The rod of a grapple's jaw cylinder, please. Measure from the axis of the cylinder's upper pin, with the jaw shut.

The piston's rear face lies at 232 mm. The neck of the rod eye begins at 435.1, and the eye's pin is at 513.1. Both have blind M24 × 2 sockets, threaded 30 mm deep, and flat faces that want a shoulder to tighten against. Each is locked by a set screw on the thread. Between them the rod slides in a gland with a 38.25 mm bore, a rod seal and a wiper for 38.1 mm.

It pushes with up to 114 kN and pulls with up to 85. The outer part is exposed to stones, mud and rain while extended. Yearly number: 300.

Seal size and neighbours set 38.1 mm of diameter and 203.1 mm between shoulders. What is left to settle is strength, surface and ends.

Taken over the full 513 mm between pins, the rod is 54 times as long as its radius of gyration. That is too stout for Euler: π²EI/L² = 800 kN would mean 700 MPa, and the steel may yield at 650. Johnson's formula gives 650 − 650² × 54² / (4π²E) = 501 MPa, so the rod would buckle at 570 kN, five times the push. Pulling is harder on it: each thread starts with a relief of 21 mm, and 85,500 / 346 mm² gives 247 MPa there. Tempered 42CrMo4 bears that with room for shocks.

It is turned from ground bar, and the sliding surface gets 20 µm of hard chrome against rust and scratches. The threads stay masked.

Both ends are alike: M24 × 2, 27 long with a 3 mm relief, so the shoulder seats before the thread reaches the socket's end. The shoulders carry the push, not the threads. 1 mm chamfers lead the rod through its seals.

CAD program (build123d, mm):

```python
"""Rod. Z = 0 is its shoulder at the piston, 232 mm from the upper pin; +Z points to the rod eye."""

import math
from build123d import *

UPPER_PIN, ROD_PIN = (52, 123), (293, -330)
OVERSTROKE = 3
SHUT_LENGTH = math.dist(UPPER_PIN, ROD_PIN)
ROD_D = 38.1
BARREL_AT = 36
BARREL_L = 240
GLAND_IN = 41
GLAND_AT = BARREL_AT + BARREL_L - GLAND_IN
ROD_THREAD = 24
ROD_PITCH = 2
ROD_END = 27
ROD_RELIEF = (21, 3)
EYE_NECK = 78
ROD_AT = GLAND_AT - OVERSTROKE
ROD_L = SHUT_LENGTH - EYE_NECK - ROD_AT


def polar(r, angle, about=(0, 0)):
    return about[0] + r * math.cos(math.radians(angle)), about[1] + r * math.sin(math.radians(angle))


def bearing(a, b):
    return math.degrees(math.atan2(b[1] - a[1], b[0] - a[0]))


def outline(*corners):
    """A plate's outline through corners (x, y), rounded where a radius follows."""
    turns = []
    for before, here, after in zip(corners[-1:] + corners, corners, corners[1:] + corners[:1]):
        r, way = here[2] if len(here) > 2 else 0, bearing(before, here)
        turn = (bearing(here, after) - way + 180) % 360 - 180
        run = r * math.tan(math.radians(abs(turn) / 2))
        turns.append((polar(-run, way, here), polar(run, way + turn, here), math.copysign(r, -turn)))
    with BuildSketch() as sketch:
        with BuildLine():
            for (start, end, r), (following, _, _) in zip(turns, turns[1:] + turns[:1]):
                if r:
                    RadiusArc(start, end, r)
                if math.dist(end, following) > 1e-6:
                    Line(end, following)
        make_face()
    return sketch.sketch


def section(outside, inside=()):
    """Half section of a turned piece about Z, from points (diameter, z) in rising z."""
    inside = inside or [(0, outside[0][1]), (0, outside[-1][1])]
    return Plane.XZ * outline(*[(d / 2, z) for d, z in (*outside, *inside[::-1])])


def barrel(d, start, end, c=1):
    """An outside diameter with a chamfer at each end."""
    return [(d - 2 * c, start), (d, start + c), (d, end - c), (d - 2 * c, end)]


def stud(shoulder, way, d, pitch, length, relief):
    """A threaded end with its relief, from the shoulder outward."""
    points = [(relief[0], 0), (relief[0], relief[1]), (d, relief[1]), (d, length - 0.75 * pitch), (d - 1.5 * pitch, length)]
    return [(dia, shoulder + way * z) for dia, z in points][::way]


ROD_STUD = ROD_THREAD, ROD_PITCH, ROD_END, ROD_RELIEF  # piston and eye are tightened against each other before the rod goes in, then locked
ROD = [*stud(0, -1, *ROD_STUD), *barrel(ROD_D, 0, ROD_L), *stud(ROD_L, 1, *ROD_STUD)]
profile = [ROD]

with BuildPart() as piece:
    revolve(section(*profile), Axis.Z)

result = piece.part
```
